A rod inside the hollow tail rotor shaft sets the blades' pitch. A jack that does not turn pushes it from the inboard end, while the rod turns with the shaft at 2,600 rpm. Datum: the rotor's teeter axis, outboard positive.

- The jack's bearing, 10 mm bore and 14 mm wide, at −474 to −460 mm, must be held both ways on the rod.
- Bushes of 14.06 mm bore at −381 to −366 and 57 to 72 mm; a 14 mm lip seal at −440 to −433 mm.
- A 5 mm drive pin crosses the rod at 38 mm.
- A crosshead, 14 mm thick, seats at 90 mm and must come off.

The rod travels 13.5 mm either way. The jack gives 2 kN, 3 kN at peak, in both directions. Five a year.

Push is the harder case for a rod this slim. Between the bushes 423 mm are free; a solid 14 mm steel bar buckles there at about 22 kN, against 3 kN. So it can be solid and the same diameter all along, which suits the bushes and the seal.

I start from ground 42CrMo4 bar. Its surface is ready for sliding in the bushes, and only the ends need turning. For the lip seal it is not ready: such bar has only about 30 HRC and a spiral grinding lead that can pump oil out, while a lip on a turning rod wants at least 45 HRC and no lead. The band that the seal sweeps, from −455 to −418 mm, is therefore induction hardened to 50 HRC and plunge ground.

Both ends step down to 10 mm. The shoulders take the push from the bearing and into the crosshead; M10 threads beyond them take nuts for the pull. The threads are the weakest section: 3 kN / 58 mm² = 52 MPa.

With plain threads, only friction could keep these nuts from unscrewing, and losing either one on this turning rod loses control of the tail rotor's pitch. So each thread has a 2.5 mm cross hole, 10 mm beyond the nut's seat, for a self-locking slotted nut and a pin: CS 27.607 asks for two separate locks on a nut whose loss endangers the helicopter. The hole meets the nut's slots, 8 to 12 mm from the seat. The threads that carry the pull end before it, so the 58 mm² stay whole.

The outboard nut takes a split pin. The inboard nut turns in a 24 mm pocket in the jack's ram, 12 mm from the axis to the wall. A split pin's eye can stand 8 + 5 = 13 mm out and would strike the ram, even as the nut is slid in. So this nut gets a 2.5 x 16 mm spring pin, driven in before the ram goes on; its ends lie level with the nut's flats, 8 mm out. Should it creep, the wall stops it after 4 mm, still in the rod's hole and one slot.

The drive pin gets a plain 5 mm cross hole. That leaves 84 mm² of steel and 36 MPa at peak load. In all the rod is 604 mm long.

The model, in build123d, with the seal band's treatment as a comment:

```python
"""Pitch rod, along z with outboard positive; z = 0 lies 390 mm inboard of the teeter axis."""

import math
from build123d import *

TAIL_HUB_X = 390
CROSSHEAD_Z = 97
DRIVE_PIN_Z = 38
PITCH_BEARING_X = -84
PITCH_BEARING = (10, 30, 14)
CUT = Mode.SUBTRACT
X = Vector(1, 0, 0)
Y = Vector(0, 1, 0)


def facing(at, way, across=None):
    """A place at a point, with its z along way."""
    way = Vector(way).normalized()
    across = Vector(across) if across else X if abs(way.X) < 0.9 else Y
    return Location(Plane(Vector(at), x_dir=across - way * across.dot(way), z_dir=way))


def outline(points, radius=0.0):
    """A flat face through corners (u, v) or (u, v, radius)."""
    edges, path = [], []
    for before, here, after in zip(points[-1:] + points[:-1], points, points[1:] + points[:1]):
        r, p = here[2] if len(here) > 2 else radius, Vector(*here[:2])
        a, b = (Vector(*before[:2]) - p).normalized(), (Vector(*after[:2]) - p).normalized()
        half = math.radians(a.get_angle(b)) / 2
        path.append((p + a * (r / math.tan(half)), p + (a + b).normalized() * (r / math.sin(half) - r), p + b * (r / math.tan(half))) if r else (p,))
    for this, following in zip(path, path[1:] + path[:1]):
        if len(this) == 3:
            edges.append(Edge.make_three_point_arc(*this))
        if (this[-1] - following[0]).length > 1e-6:
            edges.append(Edge.make_line(this[-1], following[0]))
    return Face(Wire(edges))


def rod(d, start, end):
    start, end = Vector(start), Vector(end)
    return Solid.make_cylinder(d / 2, (end - start).length, Plane(facing(start, end - start)))


def section(profile, edge=0.5):
    """The half section of a round piece from corners (diameter, z) or (diameter, z, fillet), with its outside corners chamfered."""
    corners = [Vector(d / 2, z) for d, z, *_ in profile]
    sense = sum(a.cross(b).Z for a, b in zip(corners, corners[1:] + corners[:1]))
    points = []
    for before, p, after, (_, _, *radius) in zip(corners[-1:] + corners[:-1], corners, corners[1:] + corners[:1], profile):
        a, b = before - p, after - p
        outside = edge and p.X > 0 and b.cross(a).Z * sense > 0 and abs(a.get_angle(b) - 90) < 1 and min(a.length, b.length) > 2.5 * edge
        points += [(q.X, q.Y) for q in (p + a.normalized() * edge, p + b.normalized() * edge)] if outside else [(p.X, p.Y, *radius)]
    return Plane.XZ * outline(points)


def drill(d, places, way, depth):
    """Holes from each of the places into the piece."""
    add([rod(d, Vector(at), Vector(at) + Vector(way) * depth) for at in places], mode=CUT)


seat, head, journal = PITCH_BEARING_X + PITCH_BEARING[2], TAIL_HUB_X + CROSSHEAD_Z - 7, PITCH_BEARING[0]
with BuildPart() as bar:
    revolve(section([(0, PITCH_BEARING_X - 13), (journal, PITCH_BEARING_X - 13), (journal, seat), (14, seat), (14, head), (10, head), (10, head + 27), (0, head + 27)]), Axis.Z)
    drill(5, [(0, -8, TAIL_HUB_X + DRIVE_PIN_Z)], Y, 16)
    drill(2.5, [(0, -8, PITCH_BEARING_X - 10), (0, -8, head + 24)], Y, 16)  # for the nuts' pins, 10 beyond each nut's seat
    # The lip seal's band, z = -65 to -28, is induction hardened to 50 HRC and plunge ground

result = bar.part
```
